- Carries eight steel dosing tubes over a test trough, all in one line along it.
- Datum: the flat face of a 2 mm thick arm. The tubes hang upright in a line 15 mm from it.
- The line may be at most 60 mm long, so that a rinsing well catches every tube.
- The arm has two 3.4 mm holes, 24 mm either side of the line's middle, level with the block's mid-height.
- Tubes: 2.1 mm outside, knurled at the grip, 21 mm long. The lower 5 mm stay bare, and hoses of 3.2 mm outside cover the upper 7.5 mm.
- Hoses are pushed on by hand with about 10 N.
- It travels with the arm. Splashes of reagent, water and ethanol.
- 500 blocks a year.

Eight tubes must hang parallel and stay put when a hose is pushed on. A solid block with one straight hole per tube does it, and at 500 a year it is cheaper to mill than to pay for a mould. Acetal machines cleanly and takes a press fit with some give.

The holes are reamed to 2.03 mm, 0.07 mm under the tube, so the knurl bites and no glue comes near the reagents. Bare end and hose leave 8.5 mm of each tube; the block is 8 mm thick and grips over its whole thickness.

A pitch of 7 mm leaves 3.8 mm between hoses and makes the line 49 mm long, inside the well's 60.

The block is 20 mm deep and 68 mm long. Two 2.3 mm pilot holes, 10 mm deep, take thread-forming screws through the arm. They stop 4 mm short of the tubes' holes, and as much material stands in front of them.

CAD program (build123d, mm):

```python
"""Nozzle block. Its top lies on z = 0, its face against the arm on x = 0."""

from math import copysign
from build123d import *

PILOT_D = 2.3
NEEDLE_X = -15
BLOCK = (20, 68, 8)
BLOCK_BOLTS = (-24, 24)
BLOCK_PILOT = 10
NOZZLE_D = 2.1
NOZZLES = [(k - 3.5) * 7 for k in range(8)]
TUBE_GRIP = 0.07
CUT = Mode.SUBTRACT


def holes(plane, d, points, reach=8):
    """Round holes that reach to both sides of the plane."""
    with Locations(plane), Locations(*points):
        Cylinder(d / 2, 2 * reach, mode=CUT)


def slab(plane, size, radius, height, points=((0, 0),), taper=0, mode=Mode.ADD):
    """Rounded rectangles, extruded from the plane."""
    with BuildSketch(plane) as plan, Locations(*points):
        RectangleRounded(*size, radius)
    extrude(plan.sketch, abs(height), dir=plane.z_dir * copysign(1, height), taper=taper, mode=mode)


with BuildPart() as holder:
    slab(Plane.XY, BLOCK[:2], 2, -BLOCK[2], [(-BLOCK[0] / 2, 0)])
    holes(Plane.XY, NOZZLE_D - TUBE_GRIP, [(NEEDLE_X, y) for y in NOZZLES], BLOCK[2])
    holes(Plane.YZ, PILOT_D, [(y, -BLOCK[2] / 2) for y in BLOCK_BOLTS], BLOCK_PILOT)

result = holder.part
```
